In a belt drive, a toothed belt must not wander off the open end of a small pulley.

- The pulley has 18 teeth, 27.5 mm across their tips. The belt's back runs at 29.8 mm.
- Beyond the teeth the pulley has a plain nose, 19 mm across and 2 mm long. A fixed plate stands at the nose's end.
- The belt is 15 mm wide, on a toothed face of 16 mm, and pulls with up to 400 N; only its slight sideways drift has to be held.
- The belt has no slack to climb over a rim, so it is already on the pulley when this part arrives.
- The pulley turns at up to about 1000 rpm in both directions.
- One per drive, four drives per machine: 60 a year.

The belt goes on first, so its guard has to be a loose ring that slips over the nose and is bonded to the pulley's end face.

- **Thickness:** 1.2 mm. Only 2 mm lie between teeth and plate, so 0.8 mm stays free for turning.
- **Outside:** 35 mm, which stands 2.6 mm above the belt's back all round.
- **Bore:** 19.3 mm, 0.3 mm larger than the nose. It centres the ring and leaves room for adhesive.
- **Material and process:** 5052 sheet, laser-cut. A flat ring needs nothing more, and the sideways force is small enough for a bond over the teeth's end faces.

The model, in CadQuery:

```python
"""Lay flange."""

import cadquery as cq

LOOSE_FLANGE_D = 35
LOOSE_FLANGE_T = 1.2
COLLAR_D = 19

bore = COLLAR_D + 0.3
outer = LOOSE_FLANGE_D
height = LOOSE_FLANGE_T

result = cq.Workplane("XY").circle(outer / 2).circle(bore / 2).extrude(height)
```
